Each of our circulating baths needs two of these pipes, 6,000 a year: one feeds an outside loop from the submerged pump, the other brings the liquid back.

Datum: pump axis at the top of the head plate; y rearward, z up, in mm. Both pipes rise at y = -40, at x = 22 and -22. The feed starts in the pump casing at z = -128.5, in a 12 mm seat 4 mm deep with a 9.8 mm bore above. A 9.5 x 1.5 O-ring sits at the seat's top, and the casing is pushed up over the pipe. The return opens into the bath at the same height.

Each pipe passes tightly through a 9.7 mm slot in the 1.5 mm plate, from y = -42.35 to -28.55. It then runs rearward at z = 7.5, under a floor at z = 15, lying in a half-round notch 9.6 mm wide, open at the top, at y = 65, into a 9.6 mm socket, 8 mm deep from y = 107.

Liquid: water, glycol or silicone oil, -25 to 150 °C, 0.5 bar, 10 L/min.

Stainless 304 tube, 9.52 x 0.75 mm, suits the O-ring and the 9.6 mm notch and socket, resists the liquids and can be welded tight into the plate. Pressure hardly loads it: 0.05 MPa x 8.02 / (2 x 0.75) = 0.27 MPa. The bore carries 10 L/min at 167 cm³/s / 0.505 cm² = 3.3 m/s.

One bend of 20 mm centre-line radius, about two diameters, turns the pipe rearward. It crosses the plate within the bend, between y = -42.2 and -28.7, which the slot just admits. Straight legs of 116 and 135 mm leave plenty to clamp in the bender. The level leg has 2.7 mm of air above and below.

The lower end is ground to a 15° taper, 1.5 mm long, which brings it down to 8.7 mm. The 9.5 mm ring therefore rides up onto it without being cut. The return pipe doesn't need the taper but has it too, so there is only one part to make and stock.

The model, in build123d:

```python
"""Pump pipe. The lower end is tapered, so that the O-ring rides up onto it uncut."""

from math import ceil, radians, tan
from build123d import *

PANEL_T = 1.0
PLATE_T = 1.5
WALL = 3.0
DEPTH = 393
REAR_Y = DEPTH - PANEL_T
DRAIN_Z = 200
DECK_Z = 432
TUBE_38 = (9.52, 0.75)
SOCKET = 8
PIPE_R = 20
NECK_L = 16
HEX_L = 8
PUMP_Y, GASKET_T, GASKET_SQUEEZE = 283, 1.5, 0.5
RISER_REAR = 107
RISER_H = 15
PLATE_Z = DECK_Z + GASKET_T - GASKET_SQUEEZE + PLATE_T
POST_L = 136
CHAMBER_H = 12
LEAD_IN_L, LEAD_IN_ANGLE = 1.5, 15  # on the pipe's end and the seat's mouth, ISO 3601-2
LEAD_IN_STEP = LEAD_IN_L * tan(radians(LEAD_IN_ANGLE))
PIPE_X = 22
PIPE_Y = -40
PORT_Z = PLATE_Z + RISER_H / 2
CASING_Z = PLATE_Z - PLATE_T - POST_L - WALL
RIGHT = (1, 0, 0)
AFT = (0, 1, 0)
CUT = Mode.SUBTRACT


def facing(way, x, y, z):
    """A place whose z axis points that way."""
    return Plane((x, y, z), x_dir=AFT if way[0] else RIGHT, z_dir=way).location


DRAIN_FITTING_Y = REAR_Y - NECK_L - HEX_L / 2
FITTINGS = [*(facing(AFT, s * PIPE_X, PUMP_Y + RISER_REAR, PORT_Z) for s in (1, -1)), facing(AFT, 0, DRAIN_FITTING_Y, DRAIN_Z) * Rot(0, 0, 30)]


def route(corners, radius):
    """A tube's centre line."""
    with BuildLine() as path:
        FilletPolyline(corners, radius=radius)
    return path.wire()


def make_tube(path, size):
    """A bent tube; its origin is the start of its centre line."""
    d, wall = size
    edges = [(edge, ceil(edge.length / 600)) for edge in path.translate(-(path @ 0)).order_edges()]
    path = Wire([edge.trim(k / count, (k + 1) / count) for edge, count in edges for k in range(count)])
    with BuildSketch() as section:
        Circle(d / 2)
        Circle(d / 2 - wall, mode=CUT)
    start, end = (Plane(path @ k, z_dir=path % k) * section.face() for k in (0, 1))
    skins = [face for rim in start.wires() for face in Shell.sweep(rim, path).faces()]
    return Solid(Shell([start, *skins, end]))


PUMP_PIPE = route([(0, PUMP_Y + PIPE_Y, CASING_Z + CHAMBER_H), (0, PUMP_Y + PIPE_Y, PORT_Z), (0, FITTINGS[0].position.Y + SOCKET, PORT_Z)], PIPE_R)

r, tube = TUBE_38[0] / 2, make_tube(PUMP_PIPE, TUBE_38)
with BuildPart() as pipe:
    add(tube)
    with BuildSketch(Plane.XZ):
        Polygon((r - LEAD_IN_STEP, 0), (r + LEAD_IN_STEP, 0), (r + LEAD_IN_STEP, 2 * LEAD_IN_L), align=None)
    revolve(axis=Axis.Z, mode=CUT)

result = pipe.part
```
